- The face that rubs semi-dry sand and cement smooth under a floor robot. It turns at 300 rpm and sweeps sideways at 0.5 m/s.
- It fits flat under a carrier disc of 124 mm diameter. Datum: the carrier's flat underside and axis.
- Two M4 screws come down through the carrier, 45 mm either side of the axis, and reach 8 mm below its underside.
- No metal may touch the screed, even when the plate is worn.
- Hirers will change it often, so its threads must stand repeated use.
- Room below the carrier: 15 mm to the working surface.
- 600 a year for new machines.

This piece is meant to be used up, so it should hold as much wear stock as the room allows. I turn it from a slice of acetal rod, which slides well, takes up little water and machines cleanly. Spares come on top of the 600 a year, but a mould wouldn't do: a solid acetal disc 15 mm thick shrinks into voids and sink marks as it cools.

It uses the full 15 mm. Two blind holes in the top, 5 mm wide and 9 mm deep, take brass M4 inserts 8 mm long, because threads cut in plastic would wear out with repeated changes. That leaves 6 mm below the holes to wear away before they open. The plate must be changed before then, or brass could reach the screed.

The working face is smooth, with no screw heads. Its rim has a 5 mm bevel, so the plate rides over fresh mortar as it sweeps instead of digging in with a sharp edge. A 2 mm bevel would be gone after 2 mm of wear and leave the rim sharp for the other 4 mm, so this one is 5 mm high and 5 mm wide. Once it has worn away, the plate is due for a change, 1 mm before the holes open.

CAD program (FreeCAD, mm):

```python
"""Wear plate. Screwed on from above, so that nothing but plastic meets the screed.

The carrier's flat underside lies at z = 16 and the new working face at z = 1; the axis is z.
"""

import FreeCAD as App
import Part
from FreeCAD import Vector

DISC_D = 124
DISC_Z = 1
WEAR_T = 15
WEAR_CIRCLE = 45
INSERT = (5, 8)
BEVEL = 5  # height and width; once it has worn away, the plate is due for a change
WEAR_HOLES = [(0, -WEAR_CIRCLE), (0, WEAR_CIRCLE)]  # under the carrier's two screws


def bore(shape, places, d, depth):
    """Plain holes."""
    for place in places:
        shape = shape.cut(Part.makeCylinder(d / 2, depth, place, Vector(0, 0, -1)))
    return shape


top = DISC_Z + WEAR_T
bevel = Part.makeCone(DISC_D / 2 - BEVEL, DISC_D / 2, BEVEL, Vector(0, 0, DISC_Z))
disc = Part.makeCylinder(DISC_D / 2, WEAR_T - BEVEL, Vector(0, 0, DISC_Z + BEVEL))
plate = bevel.fuse(disc).removeSplitter()
plate = bore(plate, [Vector(x, y, top) for x, y in WEAR_HOLES], INSERT[0], INSERT[1] + 1)

result = plate
Part.show(result)
```
